On a crop-spraying drone, this piece ends the fixed half of a folding arm and carries the swinging half. Measured from the flat joint face and the arm's axis, a 28 mm carbon tube arrives from behind with an 8 mm cable sleeve inside, which passes on through a 17.8 mm bush; a vertical 6 mm shoulder screw, 25 mm long under its head, stands in the plane of the face 23.5 mm to one side, and on it the other half's 12.4 mm tongue, with 1.6 mm of disc springs on top, swings 110 degrees; on the opposite side a level M6 stud with an 8 mm land sits 8.5 mm behind the face and 2 mm below the axis, on a pad 19 mm out, where the other half's 4 mm steel latch hooks round it under an M6 thumb nut and holds the joint shut. The rotor lifts 137 N at 368 mm beyond the face, outdoors in wet and spray, and 1,200 pieces are needed a year.

The joint sees 137 × 0.368 = 50 N m. The faces press at their upper rim, 16 mm above the axis, so pivot and stud together pull about 3 kN. That calls for 7075, milled from bar and black anodised.

The fork is 14 mm high inside, for tongue and springs. Its cheeks are 4.7 mm above and 6.3 mm below. With half the pull on the pivot, the thinner cheek bears 750 / (6 × 4.7) = 27 MPa. The pivot bore is 6.03, for a close turning fit.

The tube enters a 30 mm deep socket with a 2 mm wall. A slit and two M3 screws pinch it, and a 3.3 mm hole underneath takes a rivet that stops it turning. An 18 mm passage leads on through the 14 mm collar for the bush.

A 2 mm deep, 8 mm pilot takes the stud's side load ahead of its thread. The fork's inside corners are R4.25, so an 8 mm cutter can run round them.

The part in FreeCAD (millimetres):

```python
"""Inner hinge."""

import math

import FreeCAD as App
import Part
from FreeCAD import Vector

CLEAR = {3: 3.4, 4: 4.5, 5: 5.5}
ARM_D, ARM_BORE = 28, 24
SLEEVE_R, PASSAGE_D = 16, 18
RIVET_HOLE = 3.3
HINGE_RIVET = 24  # under the hinge
CORNER_R = 4.25  # inside corners, for an 8 mm cutter
LUG_H, LUG_OUT, LUG_SCREW, SLIT = 6, 8.5, 4.5, 2.5  # pinch lugs: half height, reach and screw past the sleeve
HINGE_L, COLLAR_L, COLLAR_Y, COLLAR_H = 44, 14, 16.5, 12.5
HINGE_SCREWS = (22, 37)
PIVOT_Y = 23.5
PIVOT_BORE = 6.03
KNUCKLE_R = 6.8
KNUCKLE_FLAT = 6.3
NOSE_R, LUG_BACK, FOLD = 10.7, 25.5, 110
TONGUE, FORK_END = 12.4, 16
DISC_H = 0.8
FORK = TONGUE + 2 * DISC_H  # the discs lie on top of the tongue
SLIT_END = 16.5
PAD_Y, PAD_H = 19, 8
LATCH_X, KNOB_Z = 8.5, -2
STUD_D = 8
STUD_PILOT = 2


def polar(r, degrees):
    a = math.radians(degrees)
    return (r * math.cos(a), r * math.sin(a))


def flip(p):
    return Vector(p.x, p.y, -p.z)


def lug_outline(reach, half_h):
    """The edges of a lug with rounded inside corners, and the point where it leaves its sleeve."""
    y = math.sqrt((SLEEVE_R + CORNER_R) ** 2 - (half_h + CORNER_R) ** 2)
    centre = Vector(0, math.copysign(y, reach), half_h + CORNER_R)
    root = centre * (SLEEVE_R / (SLEEVE_R + CORNER_R))
    end = Vector(0, centre.y, half_h)
    middle = (root - centre).normalize() + Vector(0, 0, -1)
    middle = centre + middle.normalize() * CORNER_R
    corner = Vector(0, reach, half_h)
    edges = [Part.Arc(root, middle, end).toShape()]
    edges += Part.makePolygon([end, corner, flip(corner), flip(end)]).Edges
    edges.append(Part.Arc(flip(end), flip(middle), flip(root)).toShape())
    return edges, root


def collar_section():
    """The collar in section, with the knuckle's seat and the latch's pad."""
    seat, a = lug_outline(COLLAR_Y, COLLAR_H)
    pad, b = lug_outline(-PAD_Y, PAD_H)
    bottom = Part.Arc(flip(a), Vector(0, 0, -SLEEVE_R), flip(b)).toShape()
    top = Part.Arc(b, Vector(0, 0, SLEEVE_R), a).toShape()
    return Part.Face(Part.Wire(seat + [bottom] + pad[::-1] + [top]))


def sleeve_section():
    """A tube socket in section, with the pinch lug."""
    lug, a = lug_outline(SLEEVE_R + LUG_OUT, LUG_H)
    back = Part.Arc(flip(a), Vector(0, -SLEEVE_R, 0), a).toShape()
    return Part.Face(Part.Wire(lug + [back]))


def knuckle_plan(side):
    """The pointed lug round the pivot; the corner of its nose meets the other half's collar at the full fold."""
    nose = 180 + math.degrees(math.asin((PIVOT_Y - COLLAR_Y) / NOSE_R)) - FOLD
    flank = nose + math.degrees(math.acos(KNUCKLE_R / NOSE_R))
    flat = 180 + math.degrees(math.asin(KNUCKLE_FLAT / KNUCKLE_R))
    at = lambda r, a: Vector(side * polar(r, a)[0], PIVOT_Y + polar(r, a)[1], 0)
    lines = Part.makePolygon([
        at(KNUCKLE_R, flat),
        Vector(0, PIVOT_Y - KNUCKLE_FLAT, 0),
        Vector(0, COLLAR_Y, 0),
        Vector(side * COLLAR_L, COLLAR_Y, 0),
        Vector(side * COLLAR_L, LUG_BACK, 0),
        at(NOSE_R, 180 - nose),
        at(NOSE_R, nose),
        at(KNUCKLE_R, flank),
    ])
    arc = Part.Arc(at(KNUCKLE_R, flank), at(KNUCKLE_R, (flank + flat) / 2), at(KNUCKLE_R, flat)).toShape()
    return Part.Face(Part.Wire(lines.Edges + [arc]))


side = -1
X, Y, Z = Vector(1, 0, 0), Vector(0, 1, 0), Vector(0, 0, 1)

collar = collar_section().extrude(X * (side * COLLAR_L))
sleeve = sleeve_section().translated(X * (side * COLLAR_L)).extrude(X * (side * (HINGE_L - COLLAR_L)))
knuckle = knuckle_plan(side).translated(Z * -COLLAR_H).extrude(Z * (2 * COLLAR_H))
half = collar.fuse(sleeve).removeSplitter()
half = half.fuse(knuckle).removeSplitter()

# the fork that takes the tongue and its discs
fork = Part.makeBox(2 * FORK_END, HINGE_L, FORK, Vector(-FORK_END, COLLAR_Y, DISC_H - FORK / 2))
fork = fork.makeFillet(CORNER_R, [e for e in fork.Edges if e.BoundBox.YLength > 1])
half = half.cut(fork)

# the arm's socket and the passage
mouth = Vector(side * HINGE_L, 0, 0)
half = half.cut(Part.makeCylinder(ARM_D / 2, HINGE_L - COLLAR_L, mouth, X))
half = half.cut(Part.makeCylinder(PASSAGE_D / 2, 2 * HINGE_L, mouth, X))
half = half.cut(Part.makeCone(ARM_D / 2 + 0.5, ARM_D / 2, 0.5, mouth, X))

# the slit between the pinch lugs
slit_y = ARM_BORE / 2
start, end = side * 2 * HINGE_L, side * SLIT_END
a = Vector(end, slit_y, -SLIT / 2)
b = Vector(end, slit_y, SLIT / 2)
lines = Part.makePolygon([b, Vector(start, slit_y, SLIT / 2), Vector(start, slit_y, -SLIT / 2), a])
arc = Part.Arc(a, Vector(end - side * SLIT / 2, slit_y, 0), b).toShape()
slit = Part.Face(Part.Wire(lines.Edges + [arc])).extrude(Y * HINGE_L)
half = half.cut(slit)

for x in HINGE_SCREWS:
    screw = Vector(side * x, SLEEVE_R + LUG_SCREW, 0)
    half = half.cut(Part.makeCylinder(CLEAR[3] / 2, COLLAR_H, screw, Z))
    half = half.cut(Part.makeCylinder(3 / 2, COLLAR_H, screw, -Z))

half = half.cut(Part.makeCylinder(PIVOT_BORE / 2, 2 * HINGE_L, Vector(0, PIVOT_Y, -HINGE_L), Z))

stud = Vector(side * LATCH_X, -PAD_Y, KNOB_Z)
half = half.cut(Part.makeCylinder(6 / 2, PAD_Y, stud, Y))
half = half.cut(Part.makeCylinder(STUD_D / 2, STUD_PILOT, stud, Y))

half = half.cut(Part.makeCylinder(RIVET_HOLE / 2, SLEEVE_R, Vector(side * HINGE_RIVET, 0, -SLEEVE_R), Z))

result = half.removeSplitter()
Part.show(result)
```
